We need a holder for the cooling fan in the base of an indoor service robot, 300 a year. The fan is a 60 x 60 x 15 mm axial type of 41 g, with four 4.3 mm holes on a 50 mm square, and it must stand upright with its axis 38 mm above a flat aluminium shelf, facing vent slots in the outer wall. The shelf has two M4 threads, 28 mm apart and centred under the fan, 16 mm inboard of the fan's inner face. Air has to pass freely, and the screws into the shelf are driven from above.

The load is tiny, so this is a plain angle: 2 mm steel sheet, laser-cut, bent once and zinc plated. The upright plate is 66 mm wide and 71 mm tall, which gives the fan a 3 mm border at the sides and top. Its air opening is 54 mm across; that leaves 6 mm of metal between the opening and each fan hole.

The foot turns inboard, away from the fan, and is 23 mm long, so both shelf screws lie open to a driver from above. The lower fan holes come 13 mm above the shelf. An M4 nut there reaches down to about 9 mm, well clear of the foot and its bend. All six holes are 4.5 mm, ordinary clearance for M4, which takes up the bend's tolerance.

CAD program (CadQuery, mm):

```python
"""Fan bracket."""

import cadquery as cq

VENT_Z = 236
PLATE_T = 6
BOTTOM_Z = 42
POST_L = 144
FLOOR_Z = BOTTOM_Z + PLATE_T
MIDDLE_Z = FLOOR_Z + POST_L
SHELF_Z = MIDDLE_Z + PLATE_T
SHEET = 2  # brackets
FAN_SIZE = 60
FAN_SCREWS = 50
FAN_FOOT_SCREWS = [(-14, -16), (14, -16)]
CLEAR = {3: 3.4, 4: 4.5, 5: 5.5, 6: 6.6, 8: 9}  # clearance holes


z = VENT_Z - SHELF_Z
top = z + FAN_SIZE / 2 + 3
bend = 2 * SHEET  # outside radius, the inside radius is SHEET

bracket = (
    cq.Workplane("YZ")
    .moveTo(-23, 0)
    .lineTo(-bend, 0)
    .tangentArcPoint((0, bend), relative=False)
    .lineTo(0, top)
    .lineTo(-SHEET, top)
    .lineTo(-SHEET, bend)
    .tangentArcPoint((-bend, SHEET), relative=False)
    .lineTo(-23, SHEET)
    .close()
    .extrude(FAN_SIZE / 2 + 3, both=True)
)

fan_holes = (
    cq.Workplane("XZ", origin=(0, 0, z))
    .circle(FAN_SIZE / 2 - 3)
    .rarray(FAN_SCREWS, FAN_SCREWS, 2, 2)
    .circle(CLEAR[4] / 2)
    .extrude(SHEET)
)
foot_holes = cq.Workplane("XY").pushPoints(FAN_FOOT_SCREWS).circle(CLEAR[4] / 2).extrude(SHEET)

result = bracket.cut(fan_holes).cut(foot_holes)
```
